The player slides this weight along a metronome's rod to set the tempo, reading the scale at its top edge. It is the piece they touch and look at most. With its spring it should weigh about 7 g.

Datum: the weight's top edge and the rod's mid-plane. The rod is a flat steel strip, 3.6 x 0.8 mm. The top edge travels from about 25 to 135 mm above the pivot. At the low end the weight dips into a slot whose front edge is 4.2 mm before the mid-plane; the scale comes within 5.8 mm behind it.

A leaf spring, 0.25 mm thick, goes on the back and presses the rod forward with up to 1.6 N. Its mounting bar is 12.6 x 4.2 mm, centred 3.5 mm below the top edge and 0.8 mm behind the mid-plane, with two 1.7 mm holes 8.8 mm apart. Its arm, 3.4 mm wide, runs down behind the rod. 50,000 a year.

Zinc suits this piece: dense enough for 7 g in a finger-sized body, cast with its details, and good to plate. Chrome gives the hard, bright surface that fingers will rub.

The body is a shield, 15.4 mm wide and 19.2 mm high, with a straight top edge for reading the scale and a round lower end. The front is gently crowned, and three cross ribs give grip. They reach 3.65 mm before the mid-plane, inside the 4.2 mm limit.

A channel in the back takes the rod with 0.1 mm of play on each side at its floor, and widens toward the open side for draft. The spring pushes the rod against that floor, so the weight doesn't rattle. The spring's arm lies in the same channel.

A shallow recess seats the spring's bar. Two cast 1.6 mm studs pass through its holes and are staked over, which saves screws too small to handle.

The part in FreeCAD (millimetres):

```python
"""Sliding weight."""

import math

import FreeCAD as App
import Part
from FreeCAD import Vector

ROD_W = 3.6
ROD_T = 0.8
WEIGHT_W = 15.4
WEIGHT_H = 19.2
WEIGHT_BACK = -1.1
WEIGHT_EDGE = 2.5
WEIGHT_CROWN = 3.2
RIB_AT, RIB_PITCH = 8.6, 1.9
STUDS, STUD_D, GRIP_SEAT, GRIP_T = [(-4.4, -3.5), (4.4, -3.5)], 1.6, -0.8, 0.25
PLAY = 0.1
GRIP_BAR = (12.6, 4.2)


def make_outline(z, inset):
    """Rounded outline of the weight at height z, drawn in by inset."""
    big, small = WEIGHT_W / 2 - 0.05, 0.6
    corners = [
        (WEIGHT_W / 2 - big, big - WEIGHT_H, big, 270),
        (WEIGHT_W / 2 - small, -small, small, 0),
        (small - WEIGHT_W / 2, -small, small, 90),
        (big - WEIGHT_W / 2, big - WEIGHT_H, big, 180),
    ]
    arcs = [
        Part.makeCircle(r - inset, Vector(x, y, z), Vector(0, 0, 1), start, start + 90)
        for x, y, r, start in corners
    ]
    edges = []
    for arc, following in zip(arcs, arcs[1:] + arcs[:1]):
        edges.append(arc)
        edges.append(Part.makeLine(arc.Vertexes[-1].Point, following.Vertexes[0].Point))
    return Part.Wire(edges)


def make_weight(staked=True):
    """Origin: the top edge, in the rod's middle plane."""
    rise = WEIGHT_CROWN - WEIGHT_EDGE
    crown = ((WEIGHT_W / 2) ** 2 + rise**2) / (2 * rise)
    axis_z = WEIGHT_CROWN - crown

    # barrel and ribs, turned from one profile
    rib_r, rib_sunk = 0.8, 0.35
    rib_half = math.sqrt(rib_r**2 - rib_sunk**2)
    start = Vector(0, WEIGHT_H, axis_z)
    last = Vector(crown, WEIGHT_H, axis_z)
    profile = [Part.makeLine(start, last)]
    for k in (-1, 0, 1):
        y = -(RIB_AT + k * RIB_PITCH)
        rib_start = Vector(crown, y + rib_half, axis_z)
        rib_top = Vector(crown - rib_sunk + rib_r, y, axis_z)
        rib_end = Vector(crown, y - rib_half, axis_z)
        profile.append(Part.makeLine(last, rib_start))
        profile.append(Part.Arc(rib_start, rib_top, rib_end).toShape())
        last = rib_end
    corner = Vector(crown, -2 * WEIGHT_H, axis_z)
    end = Vector(0, -2 * WEIGHT_H, axis_z)
    profile += [Part.makeLine(last, corner), Part.makeLine(corner, end), Part.makeLine(end, start)]
    barrel = Part.Face(Part.Wire(profile)).revolve(Vector(0, 0, axis_z), Vector(0, 1, 0), 360)

    body = Part.makeLoft(
        [
            make_outline(WEIGHT_BACK, 0),
            make_outline(WEIGHT_BACK + 6, 6 * math.tan(math.radians(1.5))),
        ],
        True,
        True,
    )
    weight = barrel.common(body)

    # channel for the rod; seat and studs for the leaf spring
    channel = Part.Face(Part.makePolygon([
        Vector(ROD_W / 2 + 0.16, 0, WEIGHT_BACK),
        Vector(ROD_W / 2 + PLAY, 0, ROD_T / 2),
        Vector(-ROD_W / 2 - PLAY, 0, ROD_T / 2),
        Vector(-ROD_W / 2 - 0.16, 0, WEIGHT_BACK),
        Vector(ROD_W / 2 + 0.16, 0, WEIGHT_BACK),
    ])).extrude(Vector(0, -WEIGHT_H, 0))
    seat_w, seat_h = GRIP_BAR[0] + 0.4, GRIP_BAR[1] + 0.8
    seat = Part.makeBox(
        seat_w,
        seat_h,
        GRIP_SEAT - WEIGHT_BACK,
        Vector(-seat_w / 2, STUDS[0][1] - seat_h / 2, WEIGHT_BACK),
    )
    upright = [
        e for e in seat.Edges
        if abs(e.Vertexes[0].Point.z - e.Vertexes[-1].Point.z) > 0.01
    ]
    seat = seat.makeFillet(0.8, upright)
    down = Vector(0, 0, -1)
    studs = [
        Part.makeCylinder(
            STUD_D / 2, GRIP_T + (0 if staked else 1.45), Vector(x, y, GRIP_SEAT), down
        )
        for x, y in STUDS
    ]
    weight = weight.cut(channel).cut(seat).multiFuse(studs)
    if staked:
        heads = [
            Part.makeCylinder(0.75 * STUD_D, 0.65, Vector(x, y, GRIP_SEAT - GRIP_T), down)
            for x, y in STUDS
        ]
        weight = weight.multiFuse(heads)
    return weight


result = make_weight()
Part.show(result)
```
